- Takes power from a clockwork motor's main gear to a cam shaft, and passes some on to a speed brake.
- Datum: face of the shaft's collar, against which the part is pressed; depths run away from it.
- Shaft: 2 mm, with a straight knurl.
- Main gear: acetal, module 0.4, 36 teeth, 20°, shift -0.4, 9.6 mm away, depth 0.1 to 2.6. Below it is a hub 4.8 mm across.
- Brake's first pinion: acetal, module 0.4, 9 teeth, shift +0.4, 8 mm away, depth 2.9 to 4.7. Under it, at depth 4.7 to 6.2, lies a wheel of 5.5 mm tip radius.
- Another pinion, tip radius 2.92 mm, turns 9.66 mm away at depth 0.1 to 4.7.
- Case floor: depth 6.5.
- Torque: up to 11 N mm.
- 200,000 a year, with a trace of grease.

The centre distances settle the teeth: 2 x 9.6 / 0.4 - 36 = 12 toward the main gear and 2 x 8 / 0.4 - 9 = 31 toward the brake. Opposite profile shifts keep both distances standard and thicken the small pinion's teeth.

Both mates are acetal, so this gear is nylon, which runs better against it than acetal on itself. It is one moulding with a 1.92 mm bore, pressed over the knurl.

The 12-tooth pinion is 2.9 mm long and covers the full face of the main gear. At its pitch radius of 2.4 mm, 11 N mm is 4.6 N on the teeth. The 31-tooth wheel is 1.5 mm thick with a tip radius of 6.5 mm, which clears the neighbouring pinion by about 0.25 mm.

Below it a 3.6 mm sleeve runs down to 0.1 mm from the floor. It lengthens the press fit and passes the brake's wheel with 0.7 mm to spare. The gate sits in a notch at the sleeve's end, so its stub can't rub.

CAD program (CadQuery, mm):

```python
"""Cam gear. The collar's face, from which depths are measured, lies at z = 0.5; depths run toward -z."""

import math
import cadquery as cq

END_PLAY = 0.1
HUB_BORE_D = 1.92
GATE_NOTCH_W, GATE_NOTCH_H = 1.4, 0.4  # a gate's stub stays below the face that runs
CASE_IN = 6
UPPER = (-2.1, 0.4)
MIDDLE = (-3.9, -2.4)
FLOOR_Z = -CASE_IN + END_PLAY
PRESSURE_ANGLE, BACKLASH, SHIFT = 20, 0.15, 0.4  # backlash and shift in modules
# module, count, shift, addendum, dedendum
CAM_WHEEL = (0.4, 31, -SHIFT, 1.1, 1.25)
SLOW_PINION = (0.4, 12, SHIFT, 0.9, 1.45)


def polar(radius, angle):
    return radius * math.cos(math.radians(angle)), radius * math.sin(math.radians(angle))


SLEEVE_D = 3.6
LEAD_IN = 0.2


def slope(angle):
    return math.tan(math.radians(angle))


def toothed(teeth, z0, z1):
    """Involute teeth, the first on +x."""
    module, count, shift, addendum, dedendum = teeth
    pitch = module * count / 2
    base = pitch * math.cos(math.radians(PRESSURE_ANGLE))
    root = pitch - module * (dedendum - shift)
    tip = pitch + module * (shift + addendum)

    def flank(radius):
        angle = math.acos(min(base / radius, 1))
        at_pitch = (math.pi / 2 + 2 * shift * slope(PRESSURE_ANGLE) - BACKLASH / 2) / count
        return math.degrees(at_pitch + slope(PRESSURE_ANGLE) - math.radians(PRESSURE_ANGLE) - math.tan(angle) + angle)

    step = 360 / count
    outline = cq.Workplane("XY", origin=(0, 0, z0)).moveTo(*polar(root, -flank(root)))
    for k in range(count):
        (foot0, start0, mid0, tip0), (foot1, start1, mid1, tip1) = (
            [polar(r, k * step + side * flank(r)) for r in (root, base, (base + tip) / 2, tip)] for side in (-1, 1)
        )
        if k > 0:
            outline = outline.lineTo(*foot0)
        outline = (
            outline.lineTo(*start0)
            .threePointArc(mid0, tip0)
            .lineTo(*tip1)
            .threePointArc(mid1, start1)
            .lineTo(*foot1)
        )
    return outline.close().extrude(z1 - z0)


def gate_notch(z):
    """The notch in a sleeve's end at z, on whose floor the piece is gated."""
    return cq.Workplane("XY", origin=(0, 0, z)).box(SLEEVE_D, GATE_NOTCH_W, GATE_NOTCH_H, centered=(False, True, False))


def shaft_bore(z0, z1, d=HUB_BORE_D):
    """A bore with a chamfer at each mouth."""
    r = d / 2
    return (
        cq.Workplane("XZ")
        .polyline([(0, z0), (r + LEAD_IN, z0), (r, z0 + LEAD_IN), (r, z1 - LEAD_IN), (r + LEAD_IN, z1), (0, z1)])
        .close()
        .revolve(360, (0, 0, 0), (0, 1, 0))
    )


sleeve = cq.Workplane("XY", origin=(0, 0, FLOOR_Z)).circle(SLEEVE_D / 2).extrude(MIDDLE[0] - FLOOR_Z)

result = (
    toothed(CAM_WHEEL, *MIDDLE)
    .union(toothed(SLOW_PINION, MIDDLE[1], UPPER[1] + END_PLAY))
    .union(sleeve)
    .cut(shaft_bore(FLOOR_Z, UPPER[1] + END_PLAY))
    .cut(gate_notch(FLOOR_Z))
)
```
